- Outer length of a small drone's left wing, 235 mm from its joint to the tip.
- Datum: joint face, leading edge. x outboard, y aft, z up from the thrust line.
- Section: matches the inner panel, NACA 3415, 155 mm chord, 4° incidence.
- Carbon tubes enter from the joint: 16 mm at (y 46, z 3.3) to x = 145; 8 mm at (92, -2.2) to x = 65.
- Aileron: fills the trailing edge behind y = 102.5 up to x = 209, on a 3 mm rod at (110.4, -4.25) that ends at x = 219.
- Motor nacelle: 45 mm across, on the leading edge at x = 115; thrust 17 N. Its wires come out of the wing there.
- Landing foot: 3 mm rod, 45 mm deep in the trailing edge at x = 231; 8 N at touchdown.
- Lift: 12 N at 2 g. Sun, dry.
- Light weight matters. Five a year.

The tubes take most of the bending, so the panel mainly has to hold the airfoil and pass its loads inward. Beyond x = 145, where the main tube ends, the skin carries the little that is left. It is printed in ASA, for sunlight, with a 0.6 mm skin. A laminated skin would be lighter but needs moulds, which five a year don't repay.

The section is constant, so the panel is printed standing on its tip and nearly every wall is vertical. Inside, 0.6 mm webs 10 mm apart cradle the main tube, and further webs hold the rear tube and the aileron rod. The tubes have 0.2 mm of room for adhesive.

The trailing edge is left out for the aileron and returns 0.6 mm beyond it. A 1.2 mm rib closes the tip. Next to it, a 6 mm sleeve with a web to the rib takes the foot's rod, so landing loads don't go into bare skin. A 29 x 7 mm window in the leading edge, pointed at both ends, lets the nacelle's wires out.

The part in CadQuery (millimetres):

```python
"""Outer panel L. Here x counts from the wing's root: the joint face, the brief's x = 0, is at x = 335."""

import math
import cadquery as cq

CHORD = 155
THICKNESS = 0.15
CAMBER = 0.03
INCIDENCE = 4
SKIN = 0.6
PANEL_JOINT, TIP = 335, 570
RIB = 1.2
MAIN_SPAR, MAIN_D = (46, 3.3), 16
REAR_SPAR, REAR_D = (92, -2.2), 8
CRADLE_GAP = 10
AILERON_END = 544
AILERON_CUT = 102.5
AILERON_AXIS = (110.4, -4.25)
AILERON_ROD = 3
PEG_X = 566
PEG_Y = 155
PEG_D = 6
PEG_ROD, PEG_DEPTH = 3, 45
LOOM_WINDOW = (22, 7)
NACELLE_X = 450


def slab(x0, x1, y0, y1, z0, z1):
    return cq.Workplane("XY", origin=(x0, y0, z0)).box(x1 - x0, y1 - y0, z1 - z0, centered=False)


def section(x0=PANEL_JOINT):
    """A workplane for sections (y, z) at x0."""
    return cq.Workplane("YZ", origin=(x0, 0, 0))


def half_thickness(u):
    return 5 * (0.2969 * math.sqrt(u) - 0.126 * u - 0.3516 * u**2 + 0.2843 * u**3 - 0.1015 * u**4)


def wing_point(u, side):
    """NACA 3415 with a trailing edge of 1.2; side 1 is the upper surface."""
    camber = CAMBER * (0.8 * u - u * u) / 0.16 if u < 0.4 else CAMBER * (0.2 + 0.8 * u - u * u) / 0.36
    y = CHORD * u
    z = CHORD * (camber + side * THICKNESS * half_thickness(u)) + side * 0.35 * u
    a = math.radians(INCIDENCE)
    return cq.Vector(y * math.cos(a) + z * math.sin(a), z * math.cos(a) - y * math.sin(a))


FOIL_STEPS = (0.006, 0.014, 0.026, 0.046, 0.075, 0.115, 0.17, 0.23, 0.3, 0.42, 0.6, 0.8, 1)  # arcs as far as the thickest point, then a spline


def foil(x0, x1, inset=0.0):
    """A length of airfoil, or of the room inside a skin of that thickness."""
    def moved(u, side):
        if u:
            way = (wing_point(min(u + 1e-4, 1), side) - wing_point(max(u - 1e-4, 0), side)).normalized()
        else:
            way = cq.Vector(0, side)
        return wing_point(u, side) + cq.Vector(way.y, -way.x) * (side * inset)

    end = 1.0
    while inset > 0 and moved(end, 1).y - moved(end, -1).y < 1.2:
        end -= 0.01
    upper, lower = ([moved(end * u, side) for u in FOIL_STEPS] for side in (1, -1))

    profile = section(x0).moveTo(upper[-1].x, upper[-1].y).spline(upper[-2:-6:-1], includeCurrent=True)
    for k in (6, 4, 2, 0):
        profile = profile.threePointArc(upper[k + 1], upper[k])
    profile = profile.threePointArc(moved(0, 1), lower[0])
    for k in (0, 2, 4, 6):
        profile = profile.threePointArc(lower[k + 1], lower[k + 2])
    return profile.spline(lower[-4:], includeCurrent=True).close().extrude(x1 - x0)


def skin_z(y, side):
    """The wing's upper or lower surface at y."""
    u = y / CHORD
    for _ in range(6):
        u += (y - wing_point(u, side).x) / CHORD
    return wing_point(u, side).y


def wing_room():
    """The cells of a panel: inside the skin, between the webs that cradle the spars."""
    length = TIP - RIB - PANEL_JOINT
    webs = (
        section().center(MAIN_SPAR[0], 0).rect(CRADLE_GAP + 2 * SKIN, 40).extrude(length)
        .union(section().center(*MAIN_SPAR).circle(MAIN_D / 2 + 0.1 + SKIN).extrude(length))
        .cut(section().center(MAIN_SPAR[0], 0).rect(CRADLE_GAP, 40).extrude(length))
    )
    uprights = [(REAR_SPAR[0], 0), (AILERON_CUT - SKIN / 2, 0), (AILERON_AXIS[0], AILERON_AXIS[1] - 20)]
    shelf = AILERON_AXIS[0] - AILERON_CUT + SKIN / 2
    webs = (
        webs
        .union(section().pushPoints(uprights).rect(SKIN, 40).extrude(length))
        .union(section().center(*REAR_SPAR).circle(REAR_D / 2 + 0.1 + SKIN).extrude(length))
        .union(section().center(*AILERON_AXIS).circle((AILERON_ROD + 0.1) / 2 + 0.1 + SKIN).extrude(length))
        .union(section().center(AILERON_AXIS[0] - shelf / 2, AILERON_AXIS[1]).rect(shelf, SKIN).extrude(length))
    )
    return foil(PANEL_JOINT, TIP - RIB, SKIN).cut(webs)


def peg_plane(x):
    """Where a landing peg meets the trailing edge; z points aft along the airfoil's middle."""
    near, far = (cq.Vector(x, y, (skin_z(y, 1) + skin_z(y, -1)) / 2) for y in (PEG_Y, PEG_Y - PEG_DEPTH))
    return cq.Plane(origin=near, xDir=(1, 0, 0), normal=near - far)


# A length of wing, with its trailing edge fixed over one stretch and a rib at one end
panel = (
    foil(PANEL_JOINT, TIP)
    .cut(slab(PANEL_JOINT - 1, AILERON_END + 0.6, AILERON_CUT, 2 * CHORD, -30, 30))
    .cut(wing_room())
)
for at, d, end in (
    (MAIN_SPAR, MAIN_D + 0.2, TIP - RIB),
    (REAR_SPAR, REAR_D + 0.2, TIP - RIB),
    (AILERON_AXIS, AILERON_ROD + 0.3, AILERON_END + 11),
):
    panel = panel.cut(section().center(*at).circle(d / 2).extrude(end - PANEL_JOINT))

half, high = (size / 2 for size in LOOM_WINDOW)
window = [(s * u, s * v) for s in (1, -1) for u, v in ((high - half, high), (half - high, high), (half + high, 0))]
panel = panel.cut(cq.Workplane("XZ", origin=(NACELLE_X, -5, 0)).polyline(window).close().extrude(-12))

# A sleeve for the peg's rod, with a web to the next rib
plane = peg_plane(PEG_X)
web_x, web_y = PEG_X - PEG_D / 2 - SKIN, PEG_Y - 0.6 * PEG_DEPTH
result = (
    panel
    .union(cq.Workplane(plane).circle(PEG_D / 2).extrude(-(PEG_DEPTH + RIB)))
    .union(
        cq.Workplane(plane).workplane(offset=-PEG_DEPTH)
        .box(TIP - PEG_X, PEG_D - 1.6, PEG_DEPTH / 2, centered=(False, True, False))
    )
    .union(foil(web_x, TIP, SKIN / 2).intersect(slab(web_x - 1, TIP + 1, web_y, 2 * CHORD, -30, 30)))
    .cut(cq.Workplane(plane).circle((PEG_ROD + 0.2) / 2).extrude(-PEG_DEPTH))
    .cut(slab(PEG_X - PEG_D, PEG_X + PEG_D, PEG_Y, PEG_Y + PEG_D, -30, 30))
)
```
